A 19 mm cable bundle rises through the hollow first joint of a robot arm. This tube keeps it off the parts that spin round it. Datum: joint axis, with z = 0 at the ledge under the gear chamber.
- Holder: an aluminium plate, top at z = 4, bore 30 down to z = −5.5, then 31.6 down to z = −8; the tube is pushed in from above, and a motor lies right below
- Gear: bore 34, from z = 8 to 18
- Reducer shaft: bore 36, from z = 18 to 95, up to 3,800 rpm
- Turret floor: hole 44, from z = 95.5 to 104; the cables leave above it
- Cables twist with ±170° of joint travel
- Grease outside; no tools once the joint is closed
- 400 a year

The cables rub here on every turn, so the tube should be slippery and soft: acetal, turned from bar.

Its outside is set by the gear. At 32 mm it runs 1 mm clear of the 34 bore and 2 mm clear of the reducer shaft. A 25 bore leaves the 19 mm bundle room to twist, with a 3.5 mm wall. Both mouths are chamfered 0.8 so that no edge cuts the braid.

The tube ends at z = 108, 4 mm above the turret floor, so the cables never touch the rim of the turning hole.

It holds itself. A 30.06 neck presses into the plate's bore, a shoulder rests on top, and a 31 mm barb springs out behind the step below. The barb's tip is chamfered to 29.4, so it finds the bore by itself. It stops 0.2 mm short of the plate's underside, clear of the motor.

The model, in CadQuery:

```python
"""J1 guide tube."""

import cadquery as cq

# diameter, z where it ends
start = -7.8
barb, body, top = 31, 32, 108
bore = 25
lead = 0.8
root, z0, z1 = 30.06, -5.5, 4  # root diameter, from z, to z; its barb snaps behind a step in the plate
step = (body - barb) / 2 * 0.6

# a turned shape, with a lead-in on every outer corner
result = (
    cq.Workplane("XZ")
    .polyline([
        (bore / 2 + lead, start),
        (barb / 2 - lead, start),
        (barb / 2, start + lead),
        (barb / 2, z0),
        (root / 2, z0),
        (root / 2, z1),
        (body / 2 - step, z1),
        (body / 2, z1 + step),
        (body / 2, top - lead),
        (body / 2 - lead, top),
        (bore / 2 + lead, top),
        (bore / 2, top - lead),
        (bore / 2, start + lead),
    ])
    .close()
    .revolve(360, (0, 0), (0, 1))
)
```
